- Fixed axle for a pair of track rollers on a tracked robot, one roller on each side of a frame rail.
- Datum: the middle of the axle, under the rail's centreline.
- It is joined to the flat underside of a 60 mm wide rail, which is flat to 26 mm either side. At the idler it lies across a channel 69 mm wide.
- Each roller runs on one sealed 6204 bearing (20 x 47 x 14 mm), centred 62.5 mm from the middle. The inner ring must be located both ways, yet come off with hand tools.
- Worst load: 1,580 N on one roller.
- A dust cap closes each roller's outer face, 17.5 mm beyond the bearing's centre.
- Mud, water and shock. 240 a year.

The axle stands still, so it can be one plain bar welded to the rail, with a bearing seat at each end. I use 24 mm bright bar in S355, which welds well, 147 mm long.

The worst bending is where the rail's flat ends: 1,580 N x 36.5 mm = 58 N m, which gives 43 MPa in 24 mm.

Each end is turned to 19.98 mm, a slip fit, so a bearing can be changed in the field. The step from 24 mm, at 55.5 mm from the middle, stops the inner ring on one side. A standard 20 mm circlip holds the other, in a groove 19 mm across and 1.3 mm wide that starts 0.1 mm beyond the ring. The bar ends 2.6 mm past the groove, behind the dust cap. Chamfers of 0.8 mm lead the bearings on.

The model, in CadQuery:

```python
"""Axle."""

import cadquery as cq

SIDES = (-1, 1)  # the axle's two ends, along Z
LEAD_IN = 0.8
ROLLER_OUT = 62.5
ROLLER_BEARING = (20, 47, 14)  # 6204
AXLE_D, AXLE_L, JOURNAL_D = 24, 147, 19.98
AXLE_SHOULDER = ROLLER_OUT - ROLLER_BEARING[2] / 2
GROOVE_D, GROOVE_W = 19, 1.3  # DIN 471 circlip 20 x 1.2
GROOVE_AT = ROLLER_OUT + ROLLER_BEARING[2] / 2 + 0.1

axle = (
    cq.Workplane("XY")
    .circle(AXLE_D / 2)
    .extrude(AXLE_SHOULDER, both=True)
    .union(cq.Workplane("XY").circle(JOURNAL_D / 2).extrude(AXLE_L / 2, both=True))
    .faces("<Z or >Z")
    .edges()
    .chamfer(LEAD_IN)
)
for side in SIDES:
    groove = (
        cq.Workplane("XY")
        .workplane(offset=side * (GROOVE_AT + GROOVE_W / 2))
        .circle(AXLE_D / 2)
        .circle(GROOVE_D / 2)
        .extrude(GROOVE_W / 2, both=True)
    )
    axle = axle.cut(groove)

result = axle
```
